The left side brush of a robot vacuum cleaner has a small gearbox with an upright motor. This lid closes it. Sizes in mm from the brush's axis and the gear case's lower face: x toward the cleaner's middle, y rearward, z up.

- Case rim at z 13.4; inside, it follows radius 15 round each gear axis. Fixing points: (20.5, -27.3), (38.4, -14.6), (-6.4, 17.6).
- First gear: axis (27.6, 1.2), top at 13.0, on a 2 mm pin that ends at 14.8.
- Second gear: axis (14.3, -10), top at 9.5, pin end at 11.4.
- Output axle: at the origin, 3 mm journal from a shoulder at 12.95 to 14.8. Its gear, 27.6 across the pitch circle, sits at z 1.9 to 6.1; its main bearing is in the case below.
- Motor: axis (12.5, 9.9), 24.4 across, nose 6.4 x 1.5. Its shaft stands 4.5 out of its face and must end at 10.5. Two M2 threads lie 8.5 either side, square to the line to the first gear.
- A circuit board needs a rest at (36, -4.5), z 20.
- Stall torque at the output 0.15 N m. 50,000 a year.

The lid sets the gear centres at the upper end of every shaft, so it is moulded in stiff glass-filled nylon. The plate is 1.6 thick and puts the motor's face at 15.0, exactly where the shaft ends at 10.5.

Each pin's free end enters a blind hole with 0.06 of play. The bosses round these holes end 0.15 above the gears, which sets their end float without shims. The output axle runs in a plain 3.1 hole. At stall its teeth push with 0.15/0.0138 = 11 N, most of which the lower bearing takes, so a bush here would only add cost.

A lip 1 mm deep drops inside the rim and locates the lid. It is left out round the first gear, whose wheel runs at that height.

The motor's nose centres in a 6.5 hole, and two screws hold it from below. Three long screws pass through ears at the edge. A small post, 5 mm tall, props the circuit board.

The part in CadQuery (millimetres):

```python
"""Side gear lid left."""

import math
import cadquery as cq


def polar(r, angle, at=(0, 0)):
    return at[0] + r * math.cos(math.radians(angle)), at[1] + r * math.sin(math.radians(angle))


DRAFT = 0.6
LEAD_IN = 0.3  # chamfer at the mouth of a close bore
SMALL_CLEAR = 2.6
SMALL_BOSS = 4.6
MODULE = 0.6
PINION_Z = 12
GEAR_Z = 46
CENTRES = MODULE * (PINION_Z + GEAR_Z) / 2
CASE_H = 13.4
CASE_TOP = 15
CASE_R = 16.4
END_FLOAT = 0.15
CLUSTER_AT, CLUSTER_H = (5.4, 1.9), 7.6  # first and second cluster gear: their wheels pass 1.1 apart
THRUST_PAD = CASE_H - 0.3
PIN_AT, PIN_L = (2.8, -0.6), 12  # their pins lie in blind holes of case and lid
PIN_D = 2
JOURNAL_D = 3
MOTOR_D, MOTOR_BOSS, MOTOR_SCREWS = 24.4, 6.4, 8.5
BRUSH_AT = (90, -89.5)
SIDE_Z = 28
SIDE_G2 = polar(CENTRES, 215)
SIDE_G1 = polar(CENTRES, 140, SIDE_G2)
SIDE_MOTOR = polar(CENTRES, 30, SIDE_G1)
SIDE_OUT = (0, 0)
SIDE_CASE_SCREWS = [(-20.5, -27.3), (-38.4, -14.6), (6.4, 17.6)]
MAIN_Z = 48
MAIN_RESTS = [(54, -94), (43, -113)]


def bearing_of(a, b):
    return math.degrees(math.atan2(b[1] - a[1], b[0] - a[0]))


def rod(d, z0, z1, at=(0, 0)):
    return cq.Workplane("XY", origin=(at[0], at[1], z0)).circle(d / 2).extrude(z1 - z0)


def post(d, root, tip, at=(0, 0)):
    """A drafted boss, d across at its tip."""
    height = abs(root - tip)
    root_r = d / 2 + height * math.tan(math.radians(DRAFT))
    cone = cq.Solid.makeCone(
        root_r, d / 2, height, cq.Vector(at[0], at[1], root), cq.Vector(0, 0, math.copysign(1, tip - root))
    )
    return cq.Workplane(obj=cone)


def bore(d, mouth, end, at=(0, 0)):
    """A straight hole with a lead-in at its mouth."""
    r, neck = d / 2, mouth + math.copysign(LEAD_IN, end - mouth)
    return (
        cq.Workplane("XZ", origin=(at[0], at[1], 0))
        .polyline([(0, mouth), (r + LEAD_IN, mouth), (r, neck), (r, end), (0, end)])
        .close()
        .revolve(360, (0, 0, 0), (0, 1, 0))
    )


def motor_screws(motor, first_gear):
    """A motor's two screws stand across the line to its first gear."""
    return [polar(MOTOR_SCREWS, bearing_of(motor, first_gear) + turn, motor) for turn in (-90, 90)]


def case_plate(inset, z0, z1):
    plate = rod(MOTOR_D + 0.8 - 2 * inset, z0, z1, SIDE_MOTOR)
    for at in (SIDE_G1, SIDE_G2, SIDE_OUT):
        plate = plate.union(rod(2 * (CASE_R - inset), z0, z1, at))
    return plate


def ear(at, z0, z1):
    """A screw's ear, reaching toward the nearest gear or motor."""
    near = min((SIDE_MOTOR, SIDE_G1, SIDE_G2, SIDE_OUT), key=lambda c: math.dist(c, at))
    plane = cq.Plane(
        origin=(at[0], at[1], z0), xDir=(near[0] - at[0], near[1] - at[1], 0), normal=(0, 0, 1)
    )
    d, reach = SMALL_BOSS + 0.6, 2.5
    return cq.Workplane(plane).center(reach / 2, 0).slot2D(reach + d, d).extrude(z1 - z0)


def make_side_lid_right():
    # plate
    lid = case_plate(0.1, CASE_H, CASE_TOP)
    for at in SIDE_CASE_SCREWS:
        lid = lid.union(ear(at, CASE_H, CASE_TOP))

    # locating lip
    lip = (
        case_plate(1.5, CASE_H - 1, CASE_H)
        .cut(case_plate(2.7, CASE_H - 2, CASE_H + 1))
        .cut(rod(2 * CASE_R + 3, CASE_H - 2, CASE_H + 1, SIDE_G1))
        .cut(rod(MOTOR_D + 3, CASE_H - 2, CASE_H + 1, SIDE_MOTOR))
    )

    # bosses
    tips = [z + CLUSTER_H + END_FLOAT for z in CLUSTER_AT]
    lid = (
        lid.union(lip)
        .union(rod(5, tips[0], CASE_TOP + 1, SIDE_G1))
        .union(post(4.4, CASE_H, tips[1], SIDE_G2))
        .union(rod(8, THRUST_PAD, CASE_H, SIDE_OUT))
    )

    # holes for the pins, the output journal and the case screws
    for tip, z, at in zip(tips, PIN_AT, (SIDE_G1, SIDE_G2)):
        lid = lid.cut(bore(PIN_D + 0.06, tip, z + PIN_L + 0.2, at))
    lid = lid.cut(rod(JOURNAL_D + 0.1, 12, CASE_TOP, SIDE_OUT))
    for at in SIDE_CASE_SCREWS:
        lid = lid.cut(rod(SMALL_CLEAR, 12, CASE_TOP, at))

    rest = (MAIN_RESTS[0][0] - BRUSH_AT[0], MAIN_RESTS[0][1] - BRUSH_AT[1])
    lid = lid.union(post(2, CASE_TOP, MAIN_Z - SIDE_Z, rest))  # a rest for the main board

    # motor boss and screws
    lid = lid.cut(bore(MOTOR_BOSS + 0.1, CASE_TOP, 12, SIDE_MOTOR))
    for at in motor_screws(SIDE_MOTOR, SIDE_G1):
        lid = lid.cut(rod(2.3, 12, CASE_TOP, at))
    return lid


result = make_side_lid_right().mirror("YZ")
```
